- The part of a siren's crank that the hand holds. It must spin freely on a greased steel sleeve and not come off.
- Datum: the sleeve's 20 mm flange, z = 0.
- Sleeve: 17 mm across at the flange, narrowing by 0.6° a side to its end at z 54. It has a groove 16 mm across, from z 2.5 to 5.5.
- Beyond the sleeve, a 13.6 mm spindle head reaches z 82; it must be covered.
- Load: 150 N across the grip at about z 42. The user also pulls it along its axis with 31 N to fold the crank.
- Used outdoors, sometimes with wet hands.
- Fitted by hand, without screws.
- 10,000 a year.

A plain plastic tube with a closed end meets all this, so the grip is injection-moulded in black, UV-stabilised PP, which slides well on greased steel and bends enough to snap on. Plain PP would turn brittle in the sun.

It is 20 mm across, flush with the flange, and 92 mm long, which leaves 7.5 mm beyond the spindle's head. The inside follows the sleeve's 0.6° taper with 0.12 mm of play all round; the taper is also the core's draft. The outside is straight and has no draft, so the mould's cavity must open in two halves along the grip; that also gives the mouth room to stretch off the core. The wall grows from 1.4 mm at the mouth to 2.3 mm at the far end.

A bead 0.42 mm high drops into the sleeve's groove. It reaches 0.3 mm below the sleeve's surface, yet clears the groove's floor by 0.16 mm, so it doesn't rub. Stripping it off the core stretches it by about 5%, which PP allows. Its hold against the 31 N pull is to be tested.

The model, in CadQuery:

```python
"""Grip. A bead in its mouth snaps into the ferrule's groove, and runs free there."""

from math import radians, tan
import cadquery as cq

WALL = 2.5
GRIP_D = 20
GRIP_L = 92
FERRULE_D = 17
GRIP_GAP, GRIP_DRAFT = 0.12, 0.6  # the grip's running fit on the ferrule
SNAP_AT = 4
SNAP_H = 0.42


def lean(length, angle):
    return length * tan(radians(angle))


def profile(*corners):
    """A sketch through corners (x, y), or (x, y, radius) where they are rounded."""
    points = [c[:2] for c in corners]
    sketch = cq.Sketch().polygon(points + points[:1])
    for x, y, radius in (c for c in corners if len(c) == 3):
        sketch = sketch.reset().vertices(cq.selectors.NearestToPointSelector((x, y, 0))).fillet(radius)
    return sketch.reset()


def turned(*corners, arc=360):
    """A profile of corners (r, z), revolved about Z."""
    return cq.Workplane("XZ").placeSketch(profile(*corners)).revolve(arc, (0, 0, 0), (0, 1, 0))


def sleeve_r(z):
    """The ferrule's radius so far inside the grip, whose draft it follows."""
    return FERRULE_D / 2 - lean(z, GRIP_DRAFT)


floor, crest = GRIP_L - WALL, sleeve_r(SNAP_AT) + GRIP_GAP - SNAP_H
mouth, before, behind, end = ((sleeve_r(z) + GRIP_GAP, z) for z in (0, SNAP_AT - 1.3, SNAP_AT + 1.3, floor))

result = turned((*mouth, 0.3), (GRIP_D / 2, 0, 0.5), (GRIP_D / 2, GRIP_L - 0.3, 2), (0, GRIP_L), (0, floor), (*end, 1),
                behind, (crest, SNAP_AT + 0.8), (crest + 0.02, SNAP_AT), before)
```
